- Joins a leg of a drone's right-hand skid to the underside of a cross beam.
- Datum: the beam's flat underside, where the leg's axis meets it, 6 mm ahead of the beam's middle line.
- Beam: 38 mm wide, with two M5 threads above its underside on the middle line, 23 mm to each side of the datum.
- Leg: a round tube of 25.4 mm. It leans 25 degrees from the beam's normal, mostly forward and partly outward, and ends 17 mm from the datum along its axis.
- The leg must come off for repair.
- Load: 350 N along the leg when the aircraft lands on one skid, plus shocks.
- Mud, pesticide, daily hosing.
- 1,000 a year, for front and rear alike.

A slanted tube under a flat beam would need awkward set-ups if milled. A moulding gets the compound angle for nothing, and PA6-GF30 is tough enough for shocks. The tool opens along the leg's axis.

The socket is 33 mm across, which leaves a wall of 4 mm at the tube's end and, with the draft, 3 mm at the mouth. It takes in 39 mm of the tube, with 0.1 mm of play at the tube's end and 0.9 mm at the mouth. The tube stands on a 2.5 mm floor. 350 N shears the floor's edge with 350 / (82 x 2.5) = 1.7 MPa, so there is room for impact. Above the floor the root is hollow, which avoids a thick lump. But the hollow reaches 1.5 mm ahead of the beam's front face, so hose water, mud and pesticide run in, and without a drain about 7 ml would stay there. A 5 mm hole, drilled through the wall 0.2 mm above the floor, lets them out. It lies at the floor's lowest point, to the rear and inboard; as the aircraft stands, the floor slopes 18.5 degrees toward it.

A 4.4 mm flange lies flat against the beam, with a hole for each screw. The holes stand square to the beam and so slant to the tool; they are drilled afterwards. A gusset props the flange's long end.

An M5 bolt crosses socket and tube 38 mm from the datum. Ribs, 10 mm wide at the bolt, give its head and nut flat seats, and undoing it frees the leg.

CAD program (build123d, mm):

```python
"""Right leg socket."""

import math
from functools import cache
from build123d import *

PITCH = 7.5  # beams, pivots and covers stand nose-down by this angle
FRONT_PIVOT = (-232, 565)  # y, z
RAIL_RUN, RAIL_SLOPE = 498, 20
RAIL_DROP = RAIL_RUN * math.tan(math.radians(RAIL_SLOPE))
BEAM_W = 38.1
BEAM_H = 50.8
SKID_D = 25.4
LEG_X, LEG_AHEAD, LEG_LEAN, SKID_ROLL = 157, 6, 15.3, 10.6
LEG_SOCKET_D, LEG_SOCKET_DEPTH, LEG_FLANGE, LEG_SEAT, LEG_BOLT, LEG_SCREW_X = 33, 56, 4.4, 17, 38, 23
SIDES = (1, -1)
OVER = Rot(180, 0, 0)


def tan(angle):
    return math.tan(math.radians(angle))


def spot(place, *point):
    return (place * Pos(*point)).position


front = Pos(0, *FRONT_PIVOT) * Rot(PITCH, 0, 0)
rear = front * Pos(0, RAIL_RUN, -RAIL_DROP)
beams = [front * Pos(0, -BEAM_W / 2, 0), rear * Pos(0, BEAM_W / 2, 0)]
leg_tops = [spot(b, LEG_X, -LEG_AHEAD, -BEAM_H / 2) for b in beams]
skid_along = (leg_tops[1] - leg_tops[0]).normalized()
skid_normal = Vector(1, 0, 0).rotate(Axis((0, 0, 0), skid_along), -SKID_ROLL)


def on_skid(y, z):
    top = leg_tops[0]
    return Vector(top.X - (skid_normal.Y * (y - top.Y) + skid_normal.Z * (z - top.Z)) / skid_normal.X, y, z)


def down_leg(top, z):
    return on_skid(top.Y - (top.Z - z) * tan(LEG_LEAN), z)


def across(point, side):
    return Vector(side * point.X, point.Y, point.Z)


leg_up = (leg_tops[0] - down_leg(leg_tops[0], 0)).normalized()
leg_sockets = {s: [Plane(across(t, s), across(skid_normal, s) * s, across(leg_up, s)).location for t in leg_tops] for s in SIDES}
leg_seat = Plane(leg_sockets[1][0].inverse() * beams[0] * Pos(LEG_X, 0, -BEAM_H / 2))


def outline(points, radius=0.0):
    """A polygon; a corner's third number is its own radius."""
    if sum(a[0] * b[1] - a[1] * b[0] for a, b in zip(points, points[1:] + points[:1])) < 0:
        points = points[::-1]
    with BuildSketch() as shape:
        Polygon(*[p[:2] for p in points], align=None)
        for p in points:
            if r := p[2] if len(p) > 2 else radius:
                fillet(shape.vertices().sort_by_distance((*p[:2], 0))[0], r)
    return shape.face()


def drafted(face, height, draft=1.0):
    """A prism that narrows away from its face; a negative height goes the other way."""
    return Solid.extrude_taper(face if height > 0 else -face, face.normal_at() * height, draft)


def turned(profile):
    """A solid of revolution about z from (radius, z) corners."""
    with BuildPart() as part:
        with BuildSketch(Plane.XZ):
            Polygon(*profile, align=None)
        revolve(axis=Axis.Z)
    return part.part


def bore(place, d, depth, point=False):
    """A hole that goes down from the place; point adds the drill's cone."""
    return place * turned([(0, 0), (d / 2, 0), (d / 2, -depth), (0, -depth - 0.3 * d * point)])


LEG_FLAT, LEG_TOE = LEG_SOCKET_D / 2 + 0.5, -39
leg_screws = [leg_seat.location * Pos(s * LEG_SCREW_X, 0, -LEG_FLANGE) * OVER for s in SIDES]
LEG_DRAIN = (5, 125)  # a hole at the floor's lowest point: diameter, and degrees from outboard toward the rear
leg_drain = Pos(0, 0, 2.5 - LEG_SEAT + LEG_DRAIN[0] / 2 + 0.2) * Rot(0, 0, LEG_DRAIN[1]) * Rot(0, 90, 0) * Pos(0, 0, LEG_FLAT)


def leg_socket_core():
    """The steel that hollows the socket's root from above."""
    return turned([(0, 2.5 - LEG_SEAT), (SKID_D / 2 + 0.5, 2.5 - LEG_SEAT), (SKID_D / 2 + 1.2, 20), (0, 20)])


def leg_socket_moulding():
    """The leg enters along z; the flange lies slanted, under the beam."""
    pad = [(-42, -17), (-20, -27), (20, -27), (29.5, -14), (29.5, 9), (18, 14), (-42, 9)]
    below = Vector(0, 0, -LEG_FLANGE / leg_seat.z_dir.Z)
    with BuildPart() as socket:
        add(turned([(0, 12), (LEG_SOCKET_D / 2 + 0.6, 12), (LEG_SOCKET_D / 2 - 0.3, -LEG_SOCKET_DEPTH), (0, -LEG_SOCKET_DEPTH)]))
        add(drafted(Pos(0, 0, 12) * outline([(-5.5, -LEG_FLAT - 0.5), (5.5, -LEG_FLAT - 0.5), (5.5, LEG_FLAT + 0.5), (-5.5, LEG_FLAT + 0.5)]), -12 - LEG_SOCKET_DEPTH, 0.6))
        gusset = [[(-40, 1.8, 12), (-14, 1.8, 12), (-14, -1.8, 12), (-40, -1.8, 12)], [(-39, 1.6, -12), (-14, 1.6, -12), (-14, -1.6, -12), (-39, -1.6, -12)], [(-19, 1.1, 1 - LEG_SOCKET_DEPTH), (-14, 1.1, 1 - LEG_SOCKET_DEPTH), (-14, -1.1, 1 - LEG_SOCKET_DEPTH), (-19, -1.1, 1 - LEG_SOCKET_DEPTH)]]
        add(Solid.make_loft([Wire.make_polygon(g) for g in gusset], ruled=True))
        add(Solid.make_loft([Wire.make_polygon([leg_seat.from_local_coords((x * k, y * k)) + drop for x, y in pad]) for k, drop in ((1, Vector()), (0.985, below))]))
        split(bisect_by=leg_seat, keep=Keep.BOTTOM)
        split(bisect_by=Plane((LEG_TOE, 0, 8), z_dir=(1, 0, tan(1))))
        add(leg_socket_core(), mode=Mode.SUBTRACT)
        add(turned([(0, -LEG_SEAT), (SKID_D / 2 + 0.05, -LEG_SEAT), (SKID_D / 2 + 0.45, -LEG_SOCKET_DEPTH), (0, -LEG_SOCKET_DEPTH)]), mode=Mode.SUBTRACT)
    return socket.part


@cache
def make_left_leg_socket():
    with BuildPart() as socket:
        add(leg_socket_moulding())
        add([bore(p, 5.5, LEG_FLANGE) for p in leg_screws], mode=Mode.SUBTRACT)
        add(bore(leg_drain, LEG_DRAIN[0], LEG_FLAT), mode=Mode.SUBTRACT)  # through one wall, into the hollow
        with Locations(Plane.XZ), Locations((0, -LEG_BOLT)):
            Hole(5.5 / 2)
    return socket.part


part = make_left_leg_socket()
about = Plane.YZ

with BuildPart() as other:
    add(part.mirror(about))

result = other.part
```
